- Job: ties the ball nut of a small linear stage to the moving table above it.
- Datum: the screw's axis and the face on which the nut's flange seats.
- Nut: body 11 mm in diameter and 11 long; flange 23 mm across with flats at 15, held by two M3 screws in 3.4 mm holes at ±8.5 mm, level with the axis.
- Table: flat underside 8.8 mm above the axis; two M3 screws come down at ±8.5 mm, 12.5 mm from the flange face.
- The mounted screw may lie 0.2 mm off its nominal axis and must not be strained.
- End stop: in mid-travel an 8 mm sleeve begins 26.5 mm from the flange face, centred 7 mm to one side. Its top is 4.5 mm below the axis. The bracket must meet it after 10.5 mm.
- Room: floor 10.5 mm below the axis. On the other side a connector begins 11 mm out and rises to 6.6 mm below the axis.
- Load: 30 N working, 150 N at stall. Clean, dry room.
- 100 a year.

The bracket has to pass 150 N, let the nut find its own axis and act as a stop. It is milled from aluminium 6061-T6, with profile and nut seat in one set-up so that the flange face is square to the top, which seats on the table.

The bore is 11.5 mm for the 11 mm nut. That leaves 0.25 mm all round. The flange's 3.4 mm holes leave its M3 screws less, 0.2 mm, which covers the 0.2 mm error with nothing to spare. The flange screws are tightened last.

Length follows from the stop: 26.5 - 10.5 = 16 mm. The body reaches 7.5 mm below the axis, so it overlaps the sleeve by 3 mm in height. Its lower corners are cut by 3.5 mm. A square corner, 11.5 mm out and 7.5 down, would hit the connector.

The block is 23 mm wide, like the flange. Its M3 threads keep 1.25 mm of wall to the bore. Flange threads are 5.5 mm deep and table threads 6 mm.

The model, in CadQuery:

```python
"""Nut bracket. The origin is on the screw's axis, in the face where the flange seats; y is up, and the body runs toward -z."""

from math import radians, tan
import cadquery as cq

TABLE_UNDER = 23.8
SCREW_Z = 15
BRACKET_L = 16
BRACKET_BOLT = 12.5
NUT_D = 11
FLANGE_D = 23
FLANGE_FLATS = 15
NUT_BOLTS = 8.5
NUT_FLOAT = 0.5
PITCH = {1.6: 0.35, 2: 0.4, 2.5: 0.45, 3: 0.5, 4: 0.7, 6: 1.0}
DRILL_POINT = 140


def tapped(m, depth):
    """A tapped hole with its drill point, from its mouth at the origin down along -z."""
    core = m - PITCH[m]
    core_depth = depth + 1.6 * PITCH[m]
    tip = core_depth + core / 2 / tan(radians(DRILL_POINT / 2))
    return (
        cq.Workplane("XZ")
        .polyline([
            (0, 0),
            (m / 2, 0),
            (m / 2, -depth),
            (core / 2, -depth),
            (core / 2, -core_depth),
            (0, -tip),
        ])
        .close()
        .revolve(360, (0, 0), (0, 1))
    )


BRACKET_TOP = TABLE_UNDER - SCREW_Z

half, low, corner = FLANGE_D / 2, -FLANGE_FLATS / 2, 3.5
piece = (
    cq.Workplane("XY")
    .polyline([
        (half - corner, low),
        (half, low + corner),
        (half, BRACKET_TOP),
        (-half, BRACKET_TOP),
        (-half, low + corner),
        (-half + corner, low),
    ])
    .close()
    .extrude(-BRACKET_L)
    .faces(">Z")
    .workplane(origin=(0, 0, 0))
    .hole(NUT_D + NUT_FLOAT)  # the nut lines up on the mounted screw, and is tightened last
)

flange = tapped(3, 5.5)
table = tapped(3, 6).rotate((0, 0, 0), (1, 0, 0), -90)
for s in (-1, 1):
    piece = piece.cut(flange.translate((s * NUT_BOLTS, 0, 0)))
    piece = piece.cut(table.translate((s * NUT_BOLTS, BRACKET_TOP, -BRACKET_BOLT)))

result = piece
```
